Cover for the underside of a left wing panel, bonded to a foam core, ribs and spars that are already in place. The foam leaves a bay open for the tube that joins the wings: from station 956 back to the main spar, up to 118 wide, with 9 and 10 thick ribs that start 185 and 362 from the root.

1. Span 1,124 from the root. The leading edge is at station 780 at the root and 1060 at the tip; the hinge line of flap and aileron is at station 1266 throughout, 5 above the chord plane.
2. Outer shape: four-digit aerofoil, 12% thick on a 578 chord at the root and 13.5% on 298 at the tip. It lies up to 27 and 15 below the chord plane.
3. It meets the upper cover at the leading edge, in the chord plane.
4. Flap and aileron have round noses of 12.5 radius about the hinge line. The gap should be covered as far as their movement allows.
5. Two servos with their mounts stand out through it, each 59 along the chord and 45 along the span, centred at station 1190, 233 and 700 from the root.
6. Air load about 2.2 kPa in a 6 g turn.
7. -10 to 55 °C, sun and rain. 150 yearly.

This is a large, shallow, smoothly curved sheet with foam behind it, so it needs shape more than strength. I thermoform it from ABS, 1.8 mm thick, then trim and paint it. Ending it at the chord plane keeps the form open: the lower surface never turns back on itself, and one mould releases it.

The foam supports most of it, but over the open bay the sheet carries the 2.2 kPa by its own bending. The largest field there is 118 x 168 between foam, spar and ribs. With its edges held that gives 0.44 x 0.0022 x 118² / 1.8² = 4 MPa, and the sheet gives by just under 1 mm. ABS yields at about 40 MPa, and less when warm, so 1.8 mm is enough.

The rear edge stops 8.75 mm ahead of the hinge line. There it overlaps the round noses, which reach 12.5 mm forward, and covers the gap while staying about 2 mm clear of them.

Each servo gets a window 66 mm along the chord and 62 mm along the span, with 4 mm corners against cracking. That leaves a few millimetres round the mount for fitting it, and room for the linkage beside the arm. There are no other holes, so water has few ways in.

The part in build123d (millimetres):

```python
"""Left wing lower skin.

x is the station and z the height over the chord plane. The panel is drawn toward +y and then mirrored, so the finished skin runs out from
the root toward -y. HULL and the functions for hull and fittings belong to the fuselage; this skin does not use them.
"""

import functools
import math
from dataclasses import dataclass
from build123d import *

GLUE = 0.1
SEAM = 0.15
PLY = 6
PLATE = 6
HULL = [(218, 56, 71, 44), (228, 66, 84, 55), (242, 75, 95, 65), (265, 82, 104, 73), (410, 98, 122, 87), (570, 111, 138, 98),
        (765, 120, 146, 112), (900, 120, 146, 121), (1060, 120, 146, 125), (1225, 120, 146, 121), (1365, 120, 146, 115),
        (1460, 118, 146, 111), (1590, 113, 137, 106), (1720, 107, 131, 99), (1880, 99, 125, 87), (2040, 90, 117, 74),
        (2200, 81, 107, 62), (2270, 78, 103, 58)]
FULLNESS, RIM_TURN = 2.3, 8  # shape of the fuselage's section, not of this skin
WALL = 3.6


@dataclass(frozen=True)
class Panel:
    """The fixed part of a flying surface. Its own axes: x the station, y out from the root, z from the chord plane."""
    span: float
    nose: tuple  # leading edge at root and tip
    hinge: tuple  # hinge line at root and tip
    flap: float  # chord behind the hinge
    radius: float  # half the thickness at the hinge
    camber: float  # height of the hinge over the chord plane
    skin: float
    side: int  # the face that carries the servos
    servo: tuple  # servo output: behind the hinge, and out toward that face
    horn: tuple  # ball on the horn, likewise

    @property
    def sweep(self):
        return math.atan2(self.hinge[1] - self.hinge[0], self.span)

    def plan(self, along, behind):
        """x and y of a place measured along the hinge line and square behind it."""
        s, c = math.sin(self.sweep), math.cos(self.sweep)
        return self.hinge[0] + along * s + behind * c, along * c - behind * s

    def station(self, y, share):
        """x at a share of the way from leading edge to hinge."""
        root, tip = (n + (h - n) * share for n, h in zip(self.nose, self.hinge))
        return root + (tip - root) * y / self.span


@dataclass(frozen=True)
class Surface:
    """A control surface; all sizes run along its panel's hinge line."""
    panel: Panel
    start: float
    end: float
    horn: float
    rib_ahead: float = 33  # the servo's ribs reach this far ahead of its output

    @property
    def brackets(self):
        inset = PLY + END_PLAY + PLATE / 2
        return max(self.start, 2) + inset, self.horn + PLATE + HINGE_PLAY, self.end - inset


WING = Panel(1124, (780, 1060), (1266, 1266), 92, 12.5, 5, 1.8, -1, (-86, 24), (22, 42))
FLAP, AILERON = Surface(WING, 2, 546, 252, 50), Surface(WING, 549, WING.span, 719)
HINGE_PLAY = 0.5
SHROUD = 0.7
END_PLAY = 1.5  # the middle bracket locates a surface; at the outer two its skin is free to grow in the heat
SERVO_CASE = (40.4, 20)
SERVO_AXIS = 10.1
SERVO_MIDDLE = SERVO_AXIS - SERVO_CASE[0] / 2
SERVO_BAY = (66, 62)
ARM_FACE = 17.5


def frame_at(origin, x=(1, 0, 0), z=(0, 0, 1)):
    return Plane(origin, x_dir=x, z_dir=z).location


def spot(place, *point):
    return (place * Pos(*point)).position


def between(rows, s):
    """A row at station s, on curves that pass through the given rows and never overshoot them."""
    rates = [[(v - u) / (b[0] - a[0]) for u, v in zip(a[1:], b[1:])] for a, b in zip(rows, rows[1:])]
    slopes = [rates[0], *([2 * p * q / (p + q) if p * q > 0 else 0 for p, q in zip(a, b)] for a, b in zip(rates, rates[1:])), rates[-1]]
    k = max(0, min(len(rows) - 2, sum(row[0] <= s for row in rows) - 1))
    h = rows[k + 1][0] - rows[k][0]
    t = (s - rows[k][0]) / h
    return [(1 + 2 * t) * (1 - t) ** 2 * a + t * (1 - t) ** 2 * h * p + t * t * (3 - 2 * t) * b + t * t * (t - 1) * h * q
            for a, b, p, q in zip(rows[k][1:], rows[k + 1][1:], slopes[k], slopes[k + 1])]


@functools.cache
def hull_row(s):
    return between(HULL, s)


def oval(turn):
    c, s = math.cos(math.radians(turn)), math.sin(math.radians(turn))
    r = (abs(c) ** FULLNESS + abs(s) ** FULLNESS) ** (-1 / FULLNESS)
    return r * c, r * s


def hull_inside(s, turn, half):
    """A point inside the upper (1) or lower (-1) half; turn runs from 0 at the right seam to 180 at the left, each 1 past it."""
    wide, high, deep = hull_row(s)
    (y, z), (rim_y, rim_z) = oval(90 + (turn - 90) * (1 - RIM_TURN / 90)), oval(RIM_TURN)
    return Vector(s, wide * y / rim_y, half * (((high if half > 0 else deep) + 1) * (z - rim_z) / (1 - rim_z) - 1))


def hull_normal(s, turn, half):
    along = hull_inside(s + 0.1, turn, half) - hull_inside(s - 0.1, turn, half)
    around = hull_inside(s, turn + 0.1, half) - hull_inside(s, turn - 0.1, half)
    return (along.cross(around) * -half).normalized()


def on_hull(s, turn, half):
    """A place on the inside of the shell, z outward and x aft."""
    n = hull_normal(s, turn, half)
    return frame_at(hull_inside(s, turn, half), Vector(1, 0, 0) - n * n.X, n)


def curve(points, **words):
    return Edge.make_spline([Vector(p) for p in points], parameters=list(range(len(points))), **words)


def naca(u):
    return 0.2969 * math.sqrt(u) - 0.126 * u - 0.3516 * u ** 2 + 0.2843 * u ** 3 - 0.1015 * u ** 4


def foil_point(panel, y, run, inset=0):
    """A point of a panel's surface. run goes from -1 under the hinge through 0 at the leading edge to 1 over the hinge."""
    ends = []
    for nose, hinge in zip(panel.nose, panel.hinge):
        chord = hinge + panel.flap - nose
        at_hinge = (hinge - nose) / chord

        def spot(r):
            u = r * r * at_hinge
            mean = panel.camber * u * (1 - u) / (at_hinge * (1 - at_hinge))
            return Vector(nose + u * chord, 0, mean + math.copysign(panel.radius * naca(u) / naca(at_hinge), r))

        tangent = (spot(run + 1e-4) - spot(run - 1e-4)).normalized()
        ends.append(spot(run) + Vector(tangent.Z, 0, -tangent.X) * inset)
    return ends[0] + (ends[1] - ends[0]) * (y / panel.span) + Vector(0, y, 0)


FOIL_RUNS = [1.02 * k / 16 for k in range(17)]


def foil_wire(panel, y, inset):
    points = [foil_point(panel, y, run, inset) for run in (*(-r for r in FOIL_RUNS[:0:-1]), *FOIL_RUNS)]
    return Wire([curve(points), Edge.make_line(points[-1], points[0])])


@functools.cache
def panel_body(panel, inset):
    return Solid.make_loft([foil_wire(panel, y, inset) for y in (-40, panel.span + 40)], ruled=True)


def panel_plan(panel, y, share, behind):
    """The plan between two places on the span, from a share of the chord to a line behind (or ahead of) the hinge."""
    rear = [(panel.station(k, 1) + behind / math.cos(panel.sweep), k) for k in y]
    with BuildSketch() as plan:
        Polygon((panel.station(y[0], share), y[0]), *rear, (panel.station(y[1], share), y[1]), align=None)
    return plan.sketch


def ears_at(surface):
    """Where a surface's servo sits along the hinge: the horn's outer face lies in line with the arm's."""
    return surface.horn + PLATE / 2 - ARM_FACE


def servo_spot(surface, along):
    """The middle of a servo's case on the panel's plan, that far outboard of its ears."""
    panel = surface.panel
    return Pos(*panel.plan(ears_at(surface) + along, panel.servo[0] - SERVO_MIDDLE)) * Rot(0, 0, -math.degrees(panel.sweep))


def servo_bays(surfaces):
    """Each servo lies half sunk in its panel."""
    with BuildSketch() as bays:
        with Locations(*[servo_spot(surface, -4) for surface in surfaces]):
            RectangleRounded(*SERVO_BAY, 4)
    return bays.sketch


def skin_plan(panel):
    return panel_plan(panel, (GLUE, panel.span), -0.05, -SHROUD * panel.radius)


FITTING_BARB = 24
FLIP = Rot(180, 0, 0)


def barb(fitting):
    """The tip of a bulkhead fitting's barb, z along the hose."""
    return on_hull(*fitting[:3]) * Pos(0, 0, WALL - FITTING_BARB) * FLIP


def tip(fitting, beyond=0):
    """The end of a bulkhead fitting's barb, or a point in line with it."""
    return spot(barb(fitting), 0, 0, beyond)


panel = WING
side = -1
hand = -1
surfaces = (FLAP, AILERON)
holes = ()

with BuildPart() as part:
    add(panel_body(panel, 0))
    extrude(Pos(0, 0, side * SEAM / 2) * skin_plan(panel), amount=60, dir=(0, 0, side), mode=Mode.INTERSECT)
    add(panel_body(panel, panel.skin), mode=Mode.SUBTRACT)
    if surfaces:
        extrude(servo_bays(surfaces), amount=60, dir=(0, 0, side), mode=Mode.SUBTRACT)
    if hand < 0:
        mirror(about=Plane.XZ, mode=Mode.REPLACE)
    for place, d in holes:
        with Locations(place):
            Cylinder(d / 2, 20, mode=Mode.SUBTRACT)

result = part.part
```
